- Half of a servo motor's rotor: it carries six magnets and their flux. Two are pressed onto the shaft back to back, and the second half's magnets must stand 10° round from the first's, to smooth the cogging.
- Datum: the axis and the inner face, where the two halves meet.
- Shaft seat 17.03 mm; one straight key for both halves, 5 mm wide, top at 10.5 mm from the axis.
- Magnets: 28 mm long, 18.3 wide, 3.7 thick, flat underneath, crowned to 42.4 mm across the rotor. They are glued, and a band wound over them must press on the magnets.
- A brass balance ring, 28 mm bore and 3 mm thick, is pressed on at the outer end.
- 4,000 rpm; 6.3 N m peak, shared by both halves.
- It should be hard to fit the wrong way round.
- 6,000 needed a year.

Both halves can be the same part if the keyway sits off centre. It lies 5° from the rib between two magnets. Turned back to back on one key, the halves end up 10° apart.

Pockets and keyway run straight through, so the core is pressed from soft magnetic iron powder and sintered. Six thousand a year carry the die. The faces and hub are then turned and the bore reamed.

- Six flats, 17.5 mm from the axis, put the 3.7 mm magnets at their 42.4 mm crown. Ribs, 1.6 mm wide at the root, set the spacing during gluing.
- The ribs end at 41.6 mm, 0.4 mm a side below the magnets, so the band bears on the magnets.
- The bore is 17 mm, 0.03 tight. The keyway reaches 10.8 mm from the axis and clears the key's top by 0.3.
- A hub, 28.03 mm across and 3 mm long, takes the balance ring. A core fitted backwards has no hub outside, so the ring finds no seat.

CAD program (CadQuery, mm):

```python
"""Rotor core. One half of the rotor. Its keyway lies off a rib, so two of them back to back give the skew.
The hub looks outward and carries the balance ring, which finds no seat on a core that is the wrong way round."""

import cadquery as cq

LEAD_IN = 0.5
LAMINATIONS = 112
LAMINATION_T = 0.5
STACK_L = LAMINATIONS * LAMINATION_T
CORE_SEAT_D = 17
CORE_FIT = 0.03
SHAFT_LEAD = 0.4
CORE_KEY_W = 5
CORE_KEYWAY = 2.3
KEYWAY_PLAY = 0.06
POLES = 6
CORE_AF = 35
MAGNET_W = 18.3
RING_T = 3
CORE_D, CORE_HUB_D, CORE_CORNER_R, MAGNET_PLAY = 41.6, 28, 0.25, 0.1
SKEW = 10  # between the two rows of magnets: half a cogging period
MAGNET_L = STACK_L / 2


def rounded_bar(length, width, height):
    """A bar from the axis outward along x, with its upright edges rounded."""
    return (
        cq.Workplane("XY")
        .box(length, width, height, centered=(False, True, False))
        .edges("|Z")
        .fillet(CORE_CORNER_R)
    )


def core_body():
    """Six magnet pockets with a rib between each two."""
    pocket = rounded_bar(CORE_D - CORE_AF, MAGNET_W + MAGNET_PLAY, MAGNET_L).val()
    pockets = (
        cq.Workplane("XY")
        .polarArray(CORE_AF / 2, 90, 360, POLES)
        .eachpoint(lambda loc: pocket.moved(loc), True)
    )
    return cq.Workplane("XY").circle(CORE_D / 2).extrude(MAGNET_L).cut(pockets)


length = MAGNET_L + RING_T
hub = (
    cq.Workplane("XY")
    .circle((CORE_HUB_D + CORE_FIT) / 2)
    .extrude(length)
    .faces(">Z")
    .edges()
    .chamfer(SHAFT_LEAD)
)
keyway = rounded_bar(
    CORE_SEAT_D / 2 + CORE_KEYWAY, CORE_KEY_W + KEYWAY_PLAY, length
).rotate((0, 0, 0), (0, 0, 1), SKEW / 2)

core = (
    core_body()
    .union(hub)
    .cut(cq.Workplane("XY").circle(CORE_SEAT_D / 2).extrude(length))
    .edges("%CIRCLE")
    .edges(cq.selectors.RadiusNthSelector(1))  # both ends of the bore
    .chamfer(LEAD_IN)
    .cut(keyway)
)

result = core
```
